- Left post of a laser marker's portal. Datum: middle of its foot; x towards the beam, y to the rear.
- Foot plate: M8 screws from below at y = ±50; 4 mm dowels at x = −16, y = 0 and 40.
- Beam, on the inner face: M8 threads at y = −35 and 30, heights 616 and 728; 4 mm dowels at y = −10, heights 613 and 731. Its top is at 737.
- Screw drive, from the outer face: a 42 mm sleeve at y = 20, height 672, right through; M6 flange screws ±20 in y and ±38 in height from it.
- A coupling screw at x = 0, height 680.5, is tightened from the front.
- Cable: 16 mm way at y = −34, height 696.
- Rear tray: M5 at 613 and 631. Front cover: M4 at 637 and 707. Top cap: M8.
- Load: 105 N m, tipping forward. 150 a year.

The post resists forward tipping, so its depth goes fore and aft: a 40 × 120 box with 2.5 mm walls. Turned the other way, the same box would be nearly six times softer. Under 105 N m even the plain box leans only about 0.26 mm at beam height.

Thin walls hold no threads, so I have the section extruded with metal where it's needed. The rear half of the outer wall is 8 mm thick for the drive's M6 threads and the foot's dowels. Solid strips at front and rear hold a screw port each, tapped M8 at both ends, and they take the tray's and cover's threads too. Two low ribs stand on the inner wall.

The beam's screws pass 14 mm holes in the outer wall, and their heads bear on the inner one. That clamps a single wall and doesn't squeeze the box.

The sleeve's way is milled at 42.5 mm. A 7.5 mm hole in the front admits the key for the coupling. The post is 744 high and powder-coated.

CAD program (FreeCAD, mm):

```python
"""Left upright."""

import FreeCAD as App
import Part
from FreeCAD import Vector

RIGHT, LEFT, BACK, FRONT, UP, DOWN = (1, 0, 0), (-1, 0, 0), (0, 1, 0), (0, -1, 0), (0, 0, 1), (0, 0, -1)


def pm(size, middle=0):
    return middle - size, middle + size


def grid(us, vs):
    return [(u, v) for u in us for v in vs]


CLEAR = {3: 3.4, 4: 4.5, 5: 5.5, 6: 6.6, 8: 9, 12: 13}
COUNTERBORE = {4: 8, 5: 10, 6: 11, 8: 14}
PORT = 6.8  # an extruded screw port, at the core size of M8
DOWEL_L = 20
DOWEL_SLIP = 4.02
CELL = 40
FRAME_Z = 150
FRAME_UNDER = FRAME_Z - CELL
HOUSING_BOLTS = grid(pm(38), pm(CELL / 2))
SLEEVE_WAY = 42.5
COUPLING_Z = -25
KEY_WAY_D, KEY_WAY_OFF, KEY_WAY_Z = 7.5, 8.5, COUPLING_Z + 5  # for the key to the coupling's clamp screw
SUPPORT_HEIGHT = 24
TIE_TOP = FRAME_UNDER
UPRIGHT_W = 40
UPRIGHT_D = 120
UPRIGHT_H = 744
UPRIGHT_WALL = 2.5
UPRIGHT_THICK = 8
UPRIGHT_Y, UPRIGHT_PORTS, UPRIGHT_DOWEL_Y = 940, [(0, y) for y in pm(50)], (0, 40)
BEAM_Y = UPRIGHT_Y - UPRIGHT_D / 2
BEAM_Z = 782
BEAM_WEB = 56
BEAM_RAIL = 50
BEAM_PORTS = grid((25, 90), pm(56))
BEAM_DOWELS = grid((BEAM_RAIL,), pm(59))
X_SCREW_Y = BEAM_Y + BEAM_WEB + SUPPORT_HEIGHT
HARNESS_Y = 906
HARNESS_Z = 806
HARNESS_WAY = 16
PLUG_Y = 936
PLUG_ACROSS = pm(16)
PLUG_RIB = 5
COVER_SCREWS = [(0, z) for z in pm(35)]
TRAY_SCREW_Z = (723, 741)


def place(origin, way=UP):
    return Vector(*origin), Vector(*way)


def top(z, points):
    return [place((x, y, z), UP) for x, y in points]


def under(z, points):
    return [place((x, y, z), DOWN) for x, y in points]


def right(x, points):
    return [place((x, y, z), RIGHT) for y, z in points]


def left(x, points):
    return [place((x, y, z), LEFT) for y, z in points]


def back(y, points):
    return [place((x, y, z), BACK) for x, z in points]


def front(y, points):
    return [place((x, y, z), FRONT) for x, z in points]


def shifted(points, u, v):
    return [(a + u, b + v) for a, b in points]


def drill(part, spots, d, depth):
    return part.cut([Part.makeCylinder(d / 2, depth, origin, way * -1) for origin, way in spots])


def clear(part, spots, m, depth, sink=0):
    part = drill(part, spots, CLEAR[m], depth)
    if sink:
        part = drill(part, spots, COUNTERBORE[m], sink)
    return part


def patch(us, vs, radius=0):
    w, h = abs(us[1] - us[0]), abs(vs[1] - vs[0])
    bar = Part.makeBox(w, h, UPRIGHT_H, Vector(min(us), min(vs), 0))
    if radius:
        bar = bar.makeFillet(radius, [e for e in bar.Edges if abs(e.Length - UPRIGHT_H) < 1e-6])
    return bar


def upright_dowels(side):
    return grid((side * (UPRIGHT_W - UPRIGHT_THICK) / 2,), UPRIGHT_DOWEL_Y)


BEAM_BOLTS = shifted(BEAM_PORTS, BEAM_Y - UPRIGHT_Y, BEAM_Z - TIE_TOP)


def upright(side):
    """One box section for the portal's left post (side -1) and, turned end for end, its right one (side 1). The rear half of its outer wall is thick, to take threads; the two ribs on its inner wall take threads only in the right post."""
    w, d, wall = UPRIGHT_W / 2, UPRIGHT_D / 2, UPRIGHT_WALL
    outer, inner = (right, left)[::side]
    part = patch(pm(w), pm(d), 2).cut(patch(pm(w - wall), pm(d - wall), 1))
    bars = [patch((side * (w - UPRIGHT_THICK), side * (w - 1)), (-10, d - 1))]
    for s, y in zip(pm(1), PLUG_ACROSS):
        bars.append(patch(pm(7), (s * (d - 17), s * (d - 1)), 2))
        bars.append(patch((side * (1 - w), side * (PLUG_RIB - w)), pm(4, PLUG_Y - UPRIGHT_Y + y)))
    part = part.multiFuse(bars).removeSplitter()
    part = drill(part, top(UPRIGHT_H, UPRIGHT_PORTS), PORT, UPRIGHT_H)
    part = drill(part, under(0, UPRIGHT_PORTS) + top(UPRIGHT_H, UPRIGHT_PORTS), 8, 22)
    part = clear(part, outer(side * w, BEAM_BOLTS), 8, UPRIGHT_W, UPRIGHT_W - wall)
    part = drill(part, inner(-side * w, [(HARNESS_Y - UPRIGHT_Y, HARNESS_Z - TIE_TOP)]), HARNESS_WAY, UPRIGHT_W if side < 0 else wall)
    part = drill(part, inner(-side * w, shifted(BEAM_DOWELS, BEAM_Y - UPRIGHT_Y, BEAM_Z - TIE_TOP)), DOWEL_SLIP, wall)
    part = drill(part, under(0, upright_dowels(side)), DOWEL_SLIP, DOWEL_L / 2 + 2)
    part = drill(part, back(d, [(0, z - TIE_TOP) for z in TRAY_SCREW_Z]), 5, 10)
    return part


axis, w = (X_SCREW_Y - UPRIGHT_Y, BEAM_Z - TIE_TOP), UPRIGHT_W / 2
part = upright(-1)
part = drill(part, left(-w, [axis]), SLEEVE_WAY, UPRIGHT_W)
part = drill(part, front(-UPRIGHT_D / 2, [(-w - KEY_WAY_Z, axis[1] + KEY_WAY_OFF)]), KEY_WAY_D, 17)
part = drill(part, left(-w, shifted([p[::-1] for p in HOUSING_BOLTS], *axis)), 6, UPRIGHT_THICK)
part = drill(part, front(-UPRIGHT_D / 2, shifted(COVER_SCREWS, 0, axis[1])), 4, 10)

result = part.removeSplitter()
Part.show(result)
```
